The glass of a diving lamp is held in by this part, which must come out again for repair. The lamp's body has an M29 x 0.75 thread from its front face, z = 0, to 3.2 mm deep. At z = 4 lies the front of a glass disc 25 mm across, and over it a soft gasket, 28 mm outside and 20.5 mm inside, 1 mm thick, which should be squeezed to 0.8 mm. Water pressure seats the glass by itself; a small O-ring behind it pushes outward. Light comes from a 20 mm reflector 7.8 mm behind the front face and should leave freely. Nothing may stand out past the face. Each vehicle has two lamps, so 6,000 are needed yearly, for sea water.

The depth load goes into the lamp's body, so the ring only has to squeeze the gasket. It screws into the M29 x 0.75 thread and is 3 mm thick. With its inner face at z = 3.2 the gasket is at 0.8 mm, and the front sits 0.2 mm behind the body's face, out of the way of knocks.

Its 20.5 mm bore matches the gasket, so the soft ring is backed right to its edge. After 1 mm the bore flares to 22.5 mm at the front, which lets slanting light out.

There is no room for a hexagon, so two blind holes of 1.2 mm, 25.2 mm apart and 1.5 mm deep, take a pin spanner. They lie midway between flare and thread.

I turn it from 6061 tube, which wastes less than bar, and anodise it clear so that the flare reflects light. The thread is first cut 0.07 mm free on diameter, as the coat takes 0.05 mm of that.

The model, in build123d:

```python
"""Lamp ring. z = 0 is its own front face, 0.2 mm behind the lamp body's; z runs inward, as in the body."""

from build123d import *

SIDES = (1, -1)  # of the axis, for the two spanner holes
RING_D = 29
RING_BORE = 20.5
RING_MOUTH = 22.5
RING_T = 3
SPANNER_PCD = 25.2
DOWN = (Align.CENTER, Align.CENTER, Align.MAX)
CUT = Mode.SUBTRACT


def half(*corners):
    """A half section in the XZ plane from corners (diameter, z) or (diameter, z, chamfer)."""
    plain, points = [Vector(c[0] / 2, c[1]) for c in corners], []
    for k, (corner, p) in enumerate(zip(corners, plain)):
        points += [p + (q - p).normalized() * corner[2] for q in (plain[k - 1], plain[(k + 1) % len(plain)])] if len(corner) > 2 else [p]
    return Plane.XZ * Face(Wire.make_polygon(points))


def drilled(d, depth):
    """Cuts a drilled hole with its point, down from each current location."""
    Cylinder(d / 2, depth, align=DOWN, mode=CUT)
    with Locations((0, 0, -depth)):
        Cone(0, d / 2, 0.3 * d, align=DOWN, mode=CUT)


with BuildPart() as part:
    revolve(half((RING_MOUTH, 0), (RING_D, 0, 0.3), (RING_D, RING_T, 0.3), (RING_BORE, RING_T), (RING_BORE, RING_T - 1)), Axis.Z)
    with Locations(*[Pos(s * SPANNER_PCD / 2, 0, 0) * Rot(180, 0, 0) for s in SIDES]):
        drilled(1.2, 1.5)

result = part.part
```
